- Job: a short arm on the side of a beam that carries a cleaning hood. It bears one of the two fork plates through which a mast guides the hood.
- Datum: the beam's axis. The beam is aluminium square tube, 60 × 60 × 4, and the arm starts on its side face, 30 out.
- The fork plate is aluminium, 10 thick and 56 wide. It stands upright on the arm's upper face, from 80.5 to 90.5 out.
- That upper face must be level with the beam's, 30 above the axis. The mast's pin lies 70 above the axis.
- A snag of 300 N at the hood's end, 2.14 m away, twists the hood on the mast. Each fork then takes 3.7 kN along the beam.
- Wet steam all day. Ten a year.

Beam and fork are aluminium and the joints are welded, so the stub is 6061-T6. The beam's own section, 60 × 60 × 4, puts its upper face level with the beam's without packing, and it can be sawn from the same bars.

It is 65 long and so ends 95 out. That is 4.5 beyond the fork plate, room for a weld on the plate's outer side as well.

The load is light for this section. At the beam's face 3.7 kN × 55.5 mm = 0.2 kN m bends it, which on 15,700 mm³ is 13 MPa. The force acts 70 above the axis, so it also twists the stub with 0.26 kN m, about 10 MPa of shear in a closed tube. An open channel would be far softer in twist. The cut is square at both ends, and the outer end stays open, so water can run out.

CAD program (FreeCAD, mm):

```python
"""Spreader stub."""

import FreeCAD as App
import Part
from FreeCAD import Vector

TUBE_WALL = 4
FORK_T = 10
MAST_BOSS = (39.8, 160)
SPREADER = 60


def panel(x0, x1, y0, y1):
    corners = [Vector(x0, y0, 0), Vector(x1, y0, 0), Vector(x1, y1, 0), Vector(x0, y1, 0)]
    return Part.Face(Part.makePolygon(corners + corners[:1]))


def box_section(w, h, wall):
    outer = panel(-w / 2, w / 2, -h / 2, h / 2)
    inner = panel(wall - w / 2, w / 2 - wall, wall - h / 2, h / 2 - wall)
    return outer.cut(inner)


MAST_GRIP = MAST_BOSS[1] + 1 + 2 * FORK_T


def make_spreader_stub():
    """Carries a fork of the mast's pin. z runs outward from the beam's side face, which lies 30 from the beam's axis."""
    section = box_section(SPREADER, SPREADER, TUBE_WALL).Faces[0]
    return section.extrude(Vector(0, 0, MAST_GRIP / 2 + 4.5 - SPREADER / 2))


result = make_spreader_stub()
Part.show(result)
```
